An arm of about 9 kg hangs on this part and turns with it, in the shoulder of a visitor robot. The arm's leads, 12 mm across together, must pass through its middle.

Datum: the robot's centre line, measured outward.
- Two bearings of 30 mm bore, inner rings at 130 to 168 and 230 to 268 mm, held by set screws.
- Pulley of 30 mm bore at 62 to 114 mm, with a key 8 × 7 × 28 mm at its outer end. It slips at 24 N m.
- A push-on angle sensor of 30 mm bore at 218 to 224 mm.
- Arm side: a 76 mm spacer with a 30 mm recess, 3 deep. On a 60 mm circle: six M6, two M4 between them, and two 6 mm dowels that must slide out.
- The body shell's inner face is at 280 mm and must lift off past this part.
- Load on the arm: 140 N at 370 mm.
- Four a year.

I turn shaft and flange from one piece of C45. A separate flange would need its own joint for 24 N m, just where there is least room.

The journal is 29.98 mm and 207 mm long, so bearings, sensor and pulley slide on from its inner end. The 76 mm flange is 8 mm thick and rests against the outer bearing's ring at 268 mm. With its 2 mm spigot the part ends at 278 mm, inside the shell.

The bore is 18 mm. It passes the leads with room to spare and leaves 2 mm of steel under the 4 mm keyway, so I go no wider.

Strength is ample. At the outer bearing, 140 N × 120 mm = 17 N m on 2,307 mm³ gives 7 MPa. The key presses with 1,600 N on 20 × 3 mm, or 27 MPa.

M6 and M4 holes are tapped through the flange. The dowel holes are reamed to 6.05 mm so that the dowels slide. The finish is black oxide, which does not change the fits.

CAD program (CadQuery, mm):

```python
"""Shoulder shaft. z runs outward from its inner end, which lies 61 mm from the robot's centre line."""

import math
import cadquery as cq

DRUM_SCREWS = range(0, 360, 60)
TUBE = 30
RAIL_X = 206
POST_T = 3
POST_OUT = RAIL_X + TUBE / 2 + POST_T
SHAFT_KEY = (8, 7, 28, 4)  # DIN 6885 A: w, h, length, depth in the shaft
CAM_T = 4
CAM_GAP = 4
MEDIUM = 4
DRIVE_OUT, SHAFT_OUT, SHAFT_D, SHAFT_BORE = 122, 61, 30, 18
UNIT_H = 40
FLANGE_D = 76
FLANGE_T = 8
FLANGE_CIRCLE = 60
FLANGE_SLIP = 6.05
FLANGE_OUT = POST_OUT + MEDIUM + UNIT_H
LEAD_IN, SLIP = 0.5, 0.02
SHAFT_L = FLANGE_OUT - SHAFT_OUT


def polar(radius, angles):
    return [(radius * math.cos(math.radians(a)), radius * math.sin(math.radians(a))) for a in angles]


def keyway(key, d, z):
    """The room of a key on the +x side of a shaft."""
    w, h, length, depth = key
    return cq.Workplane("YZ", origin=(d / 2 - depth, 0, z)).slot2D(length, w, 90).extrude(h)


FLANGE_BOLTS = polar(FLANGE_CIRCLE / 2, DRUM_SCREWS)
FLANGE_DOWELS = polar(FLANGE_CIRCLE / 2, (90, 270))
SPACER_SCREWS = polar(FLANGE_CIRCLE / 2, (30, 210))
SHOULDER_KEY_Z = DRIVE_OUT - CAM_GAP - CAM_T - SHAFT_OUT - SHAFT_KEY[2] / 2 + 1

flange = (
    cq.Workplane("XY", origin=(0, 0, SHAFT_L))
    .circle(FLANGE_D / 2)
    .extrude(FLANGE_T)
    .edges("%CIRCLE")
    .chamfer(LEAD_IN)
)
spigot = (
    cq.Workplane("XY", origin=(0, 0, SHAFT_L + FLANGE_T))
    .circle((SHAFT_D - 0.1) / 2)
    .extrude(2)
)

shaft = (
    cq.Workplane("XY")
    .circle((SHAFT_D - SLIP) / 2)
    .extrude(SHAFT_L)
    .union(flange)
    .union(spigot)
    .faces(">Z")
    .workplane()
    .hole(SHAFT_BORE)
    .faces("<Z or >Z")
    .edges()
    .chamfer(LEAD_IN)
    .cut(keyway(SHAFT_KEY, SHAFT_D, SHOULDER_KEY_Z))
)

shaft = (
    shaft.copyWorkplane(cq.Workplane("XY", origin=(0, 0, SHAFT_L + FLANGE_T)))
    .pushPoints(FLANGE_BOLTS)
    .hole(6, FLANGE_T)
    .pushPoints(SPACER_SCREWS)
    .hole(4, FLANGE_T)
    .pushPoints(FLANGE_DOWELS)
    .hole(FLANGE_SLIP, FLANGE_T)
)

result = shaft
```
